- Closes the tail of a robot mower's outer shell, between its wheels.
- Coordinates in mm from the ground under the rear axle's middle: y rearward, z up.
- It hangs on the shell: six bosses for 4.8 mm screws, driven from below, at x ±66, y 102, z 222; x ±125, y 102, z 197; x ±125, y 72, z 196.6.
- The shell's edge above it runs at z 198, and steps up to z 223 between x −88 and 88.
- The chassis rim lies in front, up to z 161, out to x ±136 and back to y 98, with corners rounded to 50 mm; in a knock it comes 5 mm nearer.
- On the rim stand the lid's raised middle, up to z 202, out to x ±117 and back to y 79, and on each side a rubber post, 15 mm across, at x ±147, y 66. The post's ear reaches back to y 77, with ribs up to z 167.
- Wheels: inner faces at x ±160.
- The rear face has a slot, 66 × 14 mm, at x 0, z 99, by the handle in the chassis's underside.
- Load: reversing into a low wall pushes the lower edge, near z 84, forward with 85 N by the time the shell meets its stop; up to 0.3 J come after that.
- Sun, rain, garden hose.
- 50,000 a year.

The push at the foot is the hard case: 85 N × 113 mm below the side screws makes 9.6 Nm. Screws along the rear edge alone would take it through short tabs. So each side wall runs forward under the shell as an angle of side and top wall, to a second screw 30 mm ahead of the first. That leaves about 160 N for each side's pair. The energy after the stop is to be tested.

The lower edge of these cheeks climbs from z 140 to z 188 toward the front, which keeps them above the chassis rim as it comes nearer.

It is moulded in ASA, which keeps its colour in the sun, with 3 mm walls. All of it draws along y, with half a degree of draft on each face of the cheeks and tabs, which leaves the cheeks 2.2 mm thick at their front screws. Only the six screw holes need a slide from above; they are closed holes, so a knock cannot pull the piece off its screws. The top edge stays 1 mm below the shell's.

The model, in FreeCAD:

```python
"""Rear fascia. It hangs on six screws through closed holes; the cheeks take the moment of a knock on its lower edge."""

import math
import FreeCAD as App
import Part
from FreeCAD import Vector

SIDES = (1, -1)
DRAFT = 1.0
WALL = 3.0
STOUT_CLEAR = 5.3
TAIL_Z = 198
TAIL_NOTCH_Z, TAIL_NOTCH_X = 223, (112, 88)
FASCIA = [(104, 84), (132, 112), (134, TAIL_Z - 1), (TAIL_NOTCH_X[0] - 0.5, TAIL_Z - 1), (TAIL_NOTCH_X[1] - 0.5, TAIL_NOTCH_Z - 1)]
FASCIA_Y, FASCIA_R, FASCIA_BACK = 112, 550, [(136, 70), (149, 115), (158, TAIL_Z + 3), (131, 233)]
FASCIA_SCREWS = [(66, 102, TAIL_NOTCH_Z - 1), (125, 102, TAIL_Z - 1), (125, 72, TAIL_Z - 1)]
CHEEK_Y, CHEEK_Z, LEDGE_X, TAB_DRAFT = 64, (140, 188), 118, 0.55  # each side wall runs on under the shell to the foremost screw


def tan(degrees):
    return math.tan(math.radians(degrees))


def both(half):
    """The corners of a symmetric outline, from those of its +x half."""
    return [*half, *((-x, *rest) for x, *rest in reversed(half))]


def paired(*points):
    return [(s * x, *rest) for x, *rest in points for s in SIDES]


def rect(w, l, x=0, z=0):
    return [(x + w / 2, z - l / 2), (x + w / 2, z + l / 2), (x - w / 2, z + l / 2), (x - w / 2, z - l / 2)]


def outline(corners, r, y=0, grow=0):
    """A polygon of (x, z) corners (counter-clockwise from the front) at depth y, with corners of radius r; grow moves its sides out, all alike or each by its own amount."""
    n, points = len(corners), [Vector(x, y, z) for x, z in corners]
    ways = [(points[(k + 1) % n] - points[k]).normalize() for k in range(n)]
    grows = grow if isinstance(grow, list) else [grow] * n
    arcs = []
    for k in range(n):
        a, b = ways[k - 1], ways[k]
        turn = -a.cross(b).y
        p = points[k] + (a * grows[k] - b * grows[k - 1]) * (1 / turn)
        if r:
            half = math.acos(a.dot(b)) / 2
            radius = max(r + math.copysign(1, turn) * min(grows[k], grows[k - 1]), 0.3)
            middle = p + (b - a).normalize() * (radius * (1 / math.cos(half) - 1))
            arcs.append([p - a * (radius * math.tan(half)), middle, p + b * (radius * math.tan(half))])
        else:
            arcs.append([p])
    edges = []
    for k, arc in enumerate(arcs):
        if len(arc) > 1:
            edges.append(Part.Arc(*arc).toShape())
        edges.append(Part.LineSegment(arc[-1], arcs[(k + 1) % n][0]).toShape())
    return Part.Wire(edges)


def stack(corners, r, *levels):
    """A solid through one outline at several levels (y, grow)."""
    return Part.makeLoft([outline(corners, r, y, grow) for y, grow in levels], True, True)


def prism(corners, r, y0, y1, draft=DRAFT, grow=0):
    """An outline carried from y0 to y1, narrowing by the draft."""
    return stack(corners, r, (y0, grow), (y1, grow - abs(y1 - y0) * tan(draft)))


def turned(*profile):
    """A half section (r, z) revolved about z."""
    points = [Vector(r, 0, z) for r, z in profile]
    face = Part.Face(Part.makePolygon([*points, points[0]]))
    return face.revolve(Vector(0, 0, 0), Vector(0, 0, 1), 360)


def rod(d, z0, z1, at=(0, 0)):
    return Part.makeCylinder(d / 2, z1 - z0, Vector(*at, z0))


def fascia_body(inset=0):
    """Drawn along y: a drafted outline closed by the tail's curve."""
    corners, r = both(FASCIA), FASCIA_R
    facet = [0.3, 1, 0, 0, 0, 0, 0, 1, 0.3, 0]
    levels = [(FASCIA_Y - inset, [-inset] * 10), (128, [-inset - 0.5] * 10), (162, [-inset - 1.2 - 20 * k for k in facet])]
    sides = stack(corners, 0, *levels)
    back = [(y - FASCIA_BACK[2][0] + r - inset * k, z) for (y, z), k in zip(FASCIA_BACK, (1.05, 1, 1.1, 1.35))]
    tail = turned((0, back[0][1]), *back, (0, back[-1][1]))
    return sides.common(tail.translated(Vector(0, FASCIA_BACK[2][0] - r, 0)))


def fascia_arm(section, y):
    """A section of the fascia's rim, carried forward to y."""
    return prism(section, 0, FASCIA_Y, y, TAB_DRAFT)


def fascia_cheek():
    """An angle of side wall and top wall, whose lower edge climbs toward the nose."""
    (x0, z0), (x1, top), low = FASCIA[1], FASCIA[2], CHEEK_Z[0] - 1
    side = lambda z: x0 + (x1 - x0) * (z - z0) / (top - z0)
    angle = fascia_arm([(side(low), low), (x1, top), (LEDGE_X, top), (LEDGE_X, top - WALL), (side(top - WALL) - WALL, top - WALL), (side(low) - WALL, low)], CHEEK_Y)
    nose, rim = Vector(100, CHEEK_Y, CHEEK_Z[1]), Vector(100, FASCIA_Y, CHEEK_Z[0])
    upper, lower = nose * 2 - rim, rim * 2 - nose
    below = Part.Face(Part.makePolygon([upper, lower, Vector(100, upper.y, lower.z), upper]))
    return angle.cut(below.extrude(Vector(50, 0, 0)))


def fascia_holes(rise=1):
    return [rod(STOUT_CLEAR, z - WALL, z + rise, (x, y)) for x, y, z in paired(*FASCIA_SCREWS)]


cheek = fascia_cheek()
fascia = fascia_body().cut(fascia_body(WALL))
arms = [fascia_arm(rect(18, WALL, x, z - WALL / 2), y - 8) for x, y, z in paired(FASCIA_SCREWS[0])]
fascia = fascia.multiFuse([cheek, cheek.mirror(Vector(0, 0, 0), Vector(1, 0, 0)), *arms]).removeSplitter()
fascia = fascia.cut([*fascia_holes(), prism(rect(66, 14, 0, 99), 6, 160, 130)])  # and the slot by the handle

result = fascia
Part.show(result)
```
